We need the rear half of the lid on a desktop robot's base. It hides the electronics and comes off when the encoders' backup cell is changed, with the arm still in place.

Measure from the arm's vertical turning axis. The base shell has a ledge 1.5 mm below its rim. The rim's inside is 165 mm wide and ends 87.5 mm behind the axis, with 7.5 mm corner radii. The front lid ends 0.1 mm ahead of the axis. A 45 mm shaft turns on the axis and passes through the lid's plane. The turret's underside is only 2 mm above the rim.

Ribs that can take fixings stand 5.5 and 81 mm behind the axis, 75.5 mm to either side. The rim has a 24 mm wide finger notch at the rear. The lid carries no load. Indoor use, 1,500 a year.

The lid has to come out through a 2 mm gap, so its thickness matters most. I use 1.5 mm 5052 sheet, which lies flush with the rim. Lifted 1.8 mm, it clears the rim by 0.3 mm and the turret by 0.2 mm, then slides out to the rear.

The front edge is straight, 0.1 mm behind the axis, with half of a 47 mm hole cut into it. That leaves 1 mm round the turning shaft and lets the lid pull away from it. The other edges stay 0.2 mm inside the rim.

Four countersunk M2 screws go into the ribs. Their countersinks take 1.05 mm of the thickness and the heads stay flush, so nothing stands up into the gap.

The part is flat, so laser cutting and countersinking make it without a dedicated tool. It is anodised black.

CAD program (OpenSCAD, mm):

```openscad
// Rear top.

$fn = 96;

CLEAR = 2.4;  // M2, ISO 273
SINK = 4.5;  // M2, ISO 10642 heads
FOOT = 190;
BASE_H = 109;
BASE_W = 170;
BASE_R = 10;
BASE_FRONT = 100;
BASE_REAR = BASE_FRONT - FOOT;
BASE_MID = BASE_FRONT - FOOT / 2;
RIM = 2.5;
TOP_GAP = 0.2;
TOP_T = 1.5;  // less than the gap under the turret, so that the tops lift over the rim and slide out
PORT_Y = 75.5;
SEAM_SCREW = 5.5;
J1_BODY_D = 45;
eps = 0.01;

module base_outline(inset = 0) {
    translate([BASE_REAR + BASE_R, BASE_R - BASE_W / 2])
        offset(r = BASE_R - inset)
            square([FOOT - 2 * BASE_R, BASE_W - 2 * BASE_R]);
}

// A countersunk through hole, down from z = 0.
module screw_hole(depth, d, sink) {
    rotate_extrude()
        polygon([
            [0, eps],
            [sink / 2, eps],
            [sink / 2, 0],
            [d / 2, -(sink - d) / 2],
            [d / 2, -depth - eps],
            [0, -depth - eps]
        ]);
}

// The rear half of the base top; the halves meet across the J1 shaft.
module rear_top() {
    difference() {
        translate([0, 0, BASE_H - TOP_T])
            linear_extrude(TOP_T)
                difference() {
                    base_outline(RIM + TOP_GAP);
                    translate([-TOP_GAP / 2, -BASE_W / 2])
                        square([FOOT, BASE_W]);
                    circle(d = J1_BODY_D + 2);
                }
        for (x = [BASE_MID - 86, -SEAM_SCREW], y = [-PORT_Y, PORT_Y])
            translate([x, y, BASE_H])
                screw_hole(TOP_T, CLEAR, SINK);
    }
}

rear_top();
```
